Design the disc that carries a punch press's dies: 24 stations on a 450 mm radius, every 15 degrees counterclockwise from above, in the order DABACABACABA, twice. Heights are from the hub's face, which has a 220 mm spigot and four M12 threads on a 326 mm circle, 45 degrees from station 1: locating bushes of 40 x 30 mm lie 50 mm up at every station, mouths at radius 549; six die holders stand 100 mm up, each on a line 22.5 degrees past a C or D station, with 10 mm dowels 380 out, 102 before and 138 past it, M10 screws 400 out, 85 before and 110 past, and slug holes of 17.8, 34, 54 and 92 mm (A to D). A round brush board, 640 mm across, lies on top, held by three M8 screws on a 480 mm circle, the first 75 degrees past station 1. The disc turns at 30 rpm, and each 300 kN stroke presses it onto an anvil ring, 172 by 100 mm, 0.05 mm beneath; 100 a year.

The punch force goes straight down through this disc into the anvil, at 300 kN / 15,400 mm² = 19.5 MPa on the ring. That is easy for C45. Flatness is harder: the underside passes 0.05 mm over the anvil, so the disc, 1100 x 100 mm, is turned and then ground.

The slug holes are 21, 37, 57 and 95 mm, about 3 mm wider than those in the holders, so no ledge catches a slug. The bores for the locating bushes enter the rim at half height. Behind them 21.5 mm of steel remain before the largest slug hole.

The hub screws' heads sit in wells 70 mm deep. M12 x 55 screws then suffice, and the top stays flat. The dowel holes are reamed to a position within 0.08 mm, since they set the dies under the punches.

Before drilling, the disc weighs about 716 kg, so three M20 threads on top take eye bolts. Three M8 threads on top, on a 480 mm circle, hold the brush board that carries the sheet.

The part in build123d (millimetres):

```python
"""Lower disc."""

import math
from typing import NamedTuple
from build123d import *

CUT = Mode.SUBTRACT
HERE = Location()
FACING = {"+Z": HERE, "-Z": Rot(180, 0, 0), "+X": Rot(0, 90, 0), "-X": Rot(0, -90, 0), "+Y": Rot(-90, 0, 0), "-Y": Rot(90, 0, 0)}


class Screws(NamedTuple):
    """A pattern of like screws. Each seat lies under a head, its z pointing out of the work."""
    kind: str
    d: int
    length: int
    seats: list


def screws(d, length, facing, points, kind="Cap screw"):
    return Screws(kind, d, length, [Pos(*p) * FACING[facing] for p in points])


def grid(xs, ys, zs):
    return [(x, y, z) for x in xs for y in ys for z in zs]


def polar(radius, angle):
    return radius * math.cos(math.radians(angle)), radius * math.sin(math.radians(angle))


def circle(d, count, z, start=0):
    return [(*polar(d / 2, start + 360 * k / count), z) for k in range(count)]


PITCH = {4: 0.7, 5: 0.8, 6: 1, 8: 1.25, 10: 1.5, 12: 1.75, 16: 2, 20: 2.5, 36: 4}
CLEAR = {4: 4.5, 5: 5.5, 6: 6.6, 8: 9, 10: 11, 12: 13.5, 16: 17.5}
COUNTERBORE = {4: 8, 5: 10, 6: 11, 8: 14, 10: 17.5, 12: 20, 16: 26}
PASS_LINE = 890
BED_Z = 424
TRACK_R, TURRET_D, TURRET_T = 450, 1100, 100
LOWER_Z = PASS_LINE - 160
HUB_END = LOWER_Z - BED_Z
SPIGOT_D = 220
DISC_EYES = screws(20, 35, "+Z", circle(560, 3, TURRET_T, 15))  # for eye bolts
INDEX_BUSH = (40, 30)
HOLDER_H = 51


class Station(NamedTuple):
    """A thick-turret size: guide and die diameters to the standard, the punch's body, stem, thread, cut and head, the stripping spring's diameter and bore,
    and the heights of the guide's top and of the punch's shoulder."""
    guide: float
    die: float
    body: float
    stem: int
    thread: int
    cut: float
    head: float
    spring: float
    spring_bore: float
    top: float
    shoulder: float


STATION = {"A": Station(25.4, 25.4, 15.8, 14, 8, 10, 35, 35, 17.5, 117.5, 117.5), "B": Station(47.6, 47.6, 32, 27, 12, 25, 60, 60, 30, 117.5, 117.5),
           "C": Station(69.85, 88.9, 52, 30, 16, 40, 70, 70, 30.5, 132, 100), "D": Station(110, 125.4, 90, 40, 20, 80, 100, 100, 41, 132, 100)}
LAYOUT = "DABACABACABA" * 2
STATION_AT = [Rot(0, 0, 360 * k / len(LAYOUT)) * Pos(TRACK_R, 0, 0) for k in range(len(LAYOUT))]
RIM_AT = [at * Pos(TURRET_D / 2 - TRACK_R, 0, TURRET_T / 2) * FACING["-X"] for at in STATION_AT]
HOLDER_DIES = {size: size + LAYOUT[1:4] for size in "CD"}  # each holder carries a large die and the three small ones that follow it
HOLDER_MIDDLE = Rot(0, 0, 1.5 * 360 / len(LAYOUT)) * Pos(TRACK_R, 0, 0)
SEAT_AT = [HOLDER_MIDDLE.inverse() * at for at in STATION_AT[:4]]
HOLDER_DOWELS, DOWEL, DOWEL_OUT = [Pos(-70, y) for y in (-102, 138)], (10, 30), 12
HOLDER_SCREWS = screws(10, 55, "+Z", grid([-50], (-85, 110), [HOLDER_H - 12]))
LOWER_DISC_SCREWS = screws(12, 55, "+Z", circle(326, 4, HUB_END + 30, 45))
TURRET_BRUSH_SCREWS = screws(8, 50, "+Z", circle(480, 3, 35, 75))


def corner(a, b, c):
    """Unit ways into and out of the corner b, and the angle by which the path turns left there."""
    u, v = (Vector(b[:2]) - Vector(a[:2])).normalized(), (Vector(c[:2]) - Vector(b[:2])).normalized()
    return u, v, math.atan2(u.cross(v).Z, u.dot(v))


def outline(points):
    """The face within points (u, v) or (u, v, corner radius)."""
    runs = []
    for a, b, c in zip(points[-1:] + points[:-1], points, points[1:] + points[:1]):
        p, radius = Vector(b[:2]), b[2] if len(b) > 2 else 0
        u, v, turn = corner(a, b, c)
        leg = radius * math.tan(abs(turn) / 2)
        runs.append([p - u * leg, p + (v - u).normalized() * (radius / math.cos(turn / 2) - radius), p + v * leg] if radius else [p])
    arcs = [Edge.make_three_point_arc(*run) for run in runs if len(run) == 3]
    lines = [Edge.make_line(a[-1], b[0]) for a, b in zip(runs, runs[1:] + runs[:1]) if (a[-1] - b[0]).length > 1e-6]
    return Face(Wire(arcs + lines))


def bores(places, d, start, end, mode=CUT):
    """Holes along the z of each place."""
    add([Solid.make_cylinder(d / 2, end - start, Plane.XY.offset(start)).moved(at) for at in places], mode=mode)


def turn(profile, mode=Mode.ADD, at=HERE):
    """Revolves a closed profile of (diameter, z) about z."""
    revolve((Plane.XZ * outline([(d / 2, *rest) for d, *rest in profile])).moved(at), Axis.Z.located(at), mode=mode)


def steps(start, *lands, bore=0, mode=Mode.ADD, at=HERE):
    """A stepped round along z from start; each land is (diameter, z at its end)."""
    profile = [(bore, start)]
    for d, end in lands:
        profile += [(d, profile[-1][1]), (d, end)]
    turn(profile + [(bore, profile[-1][1])], mode, at)


def rims(part, *places):
    """The circular edges at each (diameter, z)."""
    return [edge for edge in part.edges().filter_by(GeomType.CIRCLE) if any(abs(2 * edge.radius - d) < 0.15 and abs(edge.arc_center.Z - z) < 0.01 for d, z in places)]


def seats(pattern, places):
    return [at * seat for at in places or [HERE] for seat in pattern.seats]


def drill(pattern, *places, sink=0, series=CLEAR):
    """Clearance holes for a screw pattern at each place, counterbored as far as sink above the seat."""
    bores(seats(pattern, places), series[pattern.d], -pattern.length, 0)
    if sink:
        bores(seats(pattern, places), COUNTERBORE[pattern.d], 0, sink)


def tap(pattern, *places):
    """Tapped holes for a screw pattern at each place, three pitches deeper than the screws reach."""
    bores(seats(pattern, places), pattern.d, -pattern.length - 3 * PITCH[pattern.d], 0)


def stations(size):
    return [at for at, letter in zip(STATION_AT, LAYOUT) if letter == size]


def holders(sizes=HOLDER_DIES):
    return [at * SEAT_AT[0].inverse() for size in sizes for at in stations(size)]


def holder_dowels():
    return [at * dowel for at in holders() for dowel in HOLDER_DOWELS]


def turret_blank():
    with BuildPart() as part:
        steps(0, (TURRET_D, TURRET_T), bore=SPIGOT_D)
        for d, size in ((TURRET_D, 2), (SPIGOT_D, 1)):
            chamfer(rims(part, (d, 0), (d, TURRET_T)), size)
    return part.part


def turret_disc_features():
    add(turret_blank())
    tap(DISC_EYES)
    bores(RIM_AT, INDEX_BUSH[0], -1, INDEX_BUSH[1] + 1)


top = Pos(0, 0, TURRET_T)
with BuildPart() as part:
    turret_disc_features()
    for size, s in STATION.items():
        bores(stations(size), round(s.body) + 5, 0, TURRET_T)  # slug holes
    tap(HOLDER_SCREWS, *[top * at for at in holders()])
    bores([top * at for at in holder_dowels()], DOWEL[0], DOWEL_OUT - DOWEL[1] - 1, 0)  # reamed in the setting in which this disc and the punches' disc are bored
    drill(LOWER_DISC_SCREWS, Pos(0, 0, -HUB_END), sink=TURRET_T)
    tap(TURRET_BRUSH_SCREWS, top)

result = part.part
```
